We need the blade that touches the food and sweeps the coated floor of an automatic frying pan. It sits at the end of a steel leg 20 mm wide that leans 18 to 25 degrees from upright.

From the leg's end a flat tang points to the floor: 15 wide, 2 thick, 20 long, with two barbs on each side that stand out 0.7 mm. Measured along the leg, the floor is about 33 mm from the leg's end. The blade should clear it by a little, yet touch without scratching if the pan sits high.

If a bone or a frozen lump jams, about 95 N acts at the edge. Oil and pan reach about 200 °C, and the blade is washed daily. Every machine has four, so 12,000 a year.

Silicone takes 200 °C, is safe with food and cannot scratch the coating. It is pressed in a mould that parts in the blade's middle plane, and a slide forms the pocket.

The blade is 31 mm long and 23 wide. It starts 5.4 thick, swells to 9 at 9 mm from the root, where the rubber has to hold the tang, and thins to 2.4 at the edge, which can follow the floor. The corners at the edge have a radius of 8.

The pocket is 15 x 2 and 20 deep, the tang's size without its barbs. The barbs therefore bite 0.7 mm into the rubber on each side, and silicone adhesive closes the gap against food.

The last 11 mm have no steel inside. At 95 N the bending stress there would be 95 × 11/(23 × 5.7²/6), about 8 MPa. Soft rubber folds well before that and lets the lump pass.

The part in CadQuery (millimetres):

```python
"""Tip. It lies flat: its root is at y = 0, +Y points to the pan's floor, and z = 0 is one face of the tang."""

import cadquery as cq

STRIP_T = 2
TANG_W = 15
TANG_L = 20
TIP_L = 31
TIP_W = 23
TIP_T = 9
TIP_EDGE = 2.4


def paddle():
    """The faceted outside of a tip."""
    w, t, mid = TIP_W / 2, TIP_T / 2, STRIP_T / 2
    tip = (
        cq.Workplane("XY", origin=(0, 0, mid - t))
        .polyline([(1 - w, 0), (w - 1, 0), (w, 9), (w - 0.5, TIP_L), (0.5 - w, TIP_L), (-w, 9)])
        .close()
        .extrude(TIP_T)
        .edges("|Z and <Y")
        .fillet(1.5)
        .edges("|Z and >Y")
        .fillet(8)
    )
    flank = (
        cq.Workplane("YZ")
        .polyline([(0, mid - 2.7), (9, mid - t), (TIP_L, mid - TIP_EDGE / 2), (TIP_L, mid + TIP_EDGE / 2), (9, mid + t), (0, mid + 2.7)])
        .close()
        .extrude(w + 1, both=True)
    )
    facets = (
        cq.Workplane("XZ")
        .polyline([(s * x, mid + s * z) for s in (1, -1) for x, z in ((w + 0.5, -1.2), (w + 0.5, 1.2), (w - 5, t + 0.5), (5 - w, t + 0.5))])
        .close()
        .extrude(TIP_L + 1, both=True)
    )
    return tip.intersect(flank).intersect(facets)


def tip_pocket():
    """Takes the barbed tang"""
    return (
        cq.Workplane("XY")
        .box(TANG_W, TANG_L, STRIP_T, centered=(True, False, False))
        .edges("|Z and >Y")
        .fillet(3)
    )


result = paddle().cut(tip_pocket())
```
